The innermost stage of a forklift mast has two upright channels that must be joined behind. Their outer faces are 921 mm apart, and each has a rear flange 60 mm wide, reaching inward. The piece must also carry two brackets, 25 mm thick, that meet it from the front at 308 mm either side of the middle. A lift chain pulls each bracket up, 24.5 mm ahead of the flanges' rear faces, with 13 kN at rated load and 22 kN if the relief valve opens. The next stage slides past: its crossbars are 40 mm behind those faces, and its uprights leave only 4 mm beyond the channels at each side. The mast works indoors. 120 a year.

A straight job between two channels wants a straight bar: S355 flat, 100 x 25 mm, sawn to 921 mm and welded across both rear flanges. Nothing needs drilling.

Thickness comes from the room behind. Of the 40 mm to the next stage, 25 leaves 15 for the mast's flexing and for weld beads. The bar ends flush with the channels, because the neighbouring uprights are only 4 mm away.

Height does the carrying. Each chain pulls about 122 mm inboard of the middle of a flange, so 22 kN gives 2.7 kN m, and on 100 x 25 that is 65 MPa. The pull also lies 37 mm in front of the bar's middle and twists it by 0.8 kN m, or about 46 MPa of shear. Both are modest for S355. The 100 mm also gives the 25 mm brackets room for a weld above and below.

CAD program (CadQuery, mm):

```python
"""Inner tie."""

import cadquery as cq

T2 = 1.9
T19 = 19.05
T25 = 25.4
SHIM = T2
HALF = 635
SIDE_X = HALF - T19
CHEEK_X = SIDE_X - T25
RAIL = (175, 60, 25)
STAGE_GAP = 4
INNER_X = CHEEK_X - SHIM - 2 * (RAIL[1] + STAGE_GAP)  # outer face
TIE_T = 25

wide = TIE_T
high = 100
length = 2 * INNER_X

result = cq.Workplane("XY").box(length, wide, high, centered=False)
```
